Please design the front right section of a turntable's floor plate. Coordinates are from the table's axis, x right and y to the rear. The left section meets it at x = 0, the rear section at y = 100. Loose erection ties bridge both seams 1,457 mm from the axis. Their pockets have a neck 10 wide and heads 30 x 22 centred 52 from the seam.

The machine's octagonal foot, 2,500 across flats, stands above it on M20 jack screws. Two press on this section, at (215, -1155) and (1155, -215), with up to 14 kN each. Bars 35 wide are welded to the plate round the foot. The section takes a third of an emergency stop's 58 kN m turning torque into the concrete, which may be 5 mm out of level. Site anchors are M20 with 90° countersunk heads, 44 across. Stay within 1,700 mm of the axis in x and y. We need 30 a year.

The plate spreads two point loads onto concrete and passes a torque to the anchors. At 20 mm thick, a 14 kN jack screw with a 19 mm tip spreads at 45° to a 59 mm circle, which is 5.1 MPa on the concrete.

S235 plate is laser-cut with the tie pockets in the same pass. The outline stops 0.5 mm short of each seam, so neighbours meet with a 1 mm gap. It reaches 1,525 mm, leaving a walkable rim outside the bars, and its outer corner is cut off parallel to the foot.

Nine 22 mm anchor holes follow the rim. A third of the torque is 19 kN m, about 1.5 kN for each anchor at a radius of 1.4 m. They are countersunk so that no head stands proud. On the slanted side all three stand in line, 1,386 mm from the axis square to that side. With the outer two at (770, -1080) and (1080, -770), their countersinks would come right up to the bar's outer face at 1,287 mm, and its weld would run over the heads. At (825, -1135) and (1135, -825) they clear the bar by 77 mm, and its weld needs no gaps. Two M16 threads take levelling screws for the uneven floor. Raised on them, the plate can hang up to 5 mm clear of the concrete, and the 5.1 MPa holds only where it bears. Steel packs 100 mm square, built up from sheet to the gap measured there, therefore go under both jack screws and beside each anchor. They are pushed in from the rim, 370 mm to the jack screws, before the anchors are tightened. The model shows only the plate. The upper edges are broken 0.3 mm.

The model, in build123d:

```python
"""Floor plate right."""

from build123d import *

DEBURR = 0.3  # the cut edges of large plates are broken by hand before painting, wherever a hand meets them
FLOOR_HALF, FLOOR_FLAT, FLOOR_T, FLOOR_SEAM, FLOOR_CORNER = 1525, 630, 20, 100, 20
ANCHOR_D, ANCHOR_SINK, ANCHOR_RIM, ANCHOR_END, ANCHOR_MID, ANCHOR_SEAM = 22, 44, 1385, 575, 325, 75
ANCHOR_SLANT, ANCHOR_CORNER = (825, 1135), 980  # in one line, clear of the weld of the slanted side's bar
LEVEL_HOLE = (640, 1320)  # M16, for levelling screws; steel packs then fill the gap under the jack screws and beside the anchors
TIE_AT, TIE_REACH, TIE_NECK, TIE_EYE = 1457, 52, 10, (30, 22)  # pockets for the ties between the sections


def top_edges(part):
    """The edges of a plate's upper face."""
    return part.faces().sort_by(Axis.Z)[-1].edges()


ANCHORS_SLANT = [ANCHOR_SLANT, (ANCHOR_CORNER, ANCHOR_CORNER), ANCHOR_SLANT[::-1]]
ANCHORS_FRONT = [(x, -ANCHOR_RIM) for x in (ANCHOR_SEAM, ANCHOR_MID, ANCHOR_END)] + [(x, -y) for x, y in ANCHORS_SLANT]
ANCHORS_FRONT += [(ANCHOR_RIM, y) for y in (-ANCHOR_END, FLOOR_SEAM - ANCHOR_SEAM - 300, FLOOR_SEAM - ANCHOR_SEAM)]
LEVELS_FRONT = [(LEVEL_HOLE[0], -LEVEL_HOLE[1]), (LEVEL_HOLE[1], -LEVEL_HOLE[0])]


def floor_section(outline, ties, anchors, levels):
    with BuildPart() as p:
        with BuildSketch() as s:
            Polygon(*outline, align=None)
            fillet(s.vertices(), FLOOR_CORNER)
            for at, angle in ties:
                with Locations(Location(at, angle)):
                    Rectangle(2 * TIE_REACH, TIE_NECK, mode=Mode.SUBTRACT)
                    with Locations((TIE_REACH, 0)):
                        RectangleRounded(*TIE_EYE, 3, mode=Mode.SUBTRACT)
        extrude(amount=FLOOR_T)
        chamfer(top_edges(p), DEBURR)
        with Locations(*[(x, y, FLOOR_T) for x, y in anchors]):
            CounterSinkHole(ANCHOR_D / 2, ANCHOR_SINK / 2, counter_sink_angle=90)
        with Locations(*levels):
            Hole(16 / 2)
    return p.part


outline = [(0.5, -FLOOR_HALF), (FLOOR_FLAT, -FLOOR_HALF), (FLOOR_HALF, -FLOOR_FLAT), (FLOOR_HALF, FLOOR_SEAM - 0.5), (0.5, FLOOR_SEAM - 0.5)]

result = floor_section(outline, [((0, -TIE_AT), 0), ((TIE_AT, FLOOR_SEAM), -90)], ANCHORS_FRONT, LEVELS_FRONT)
```
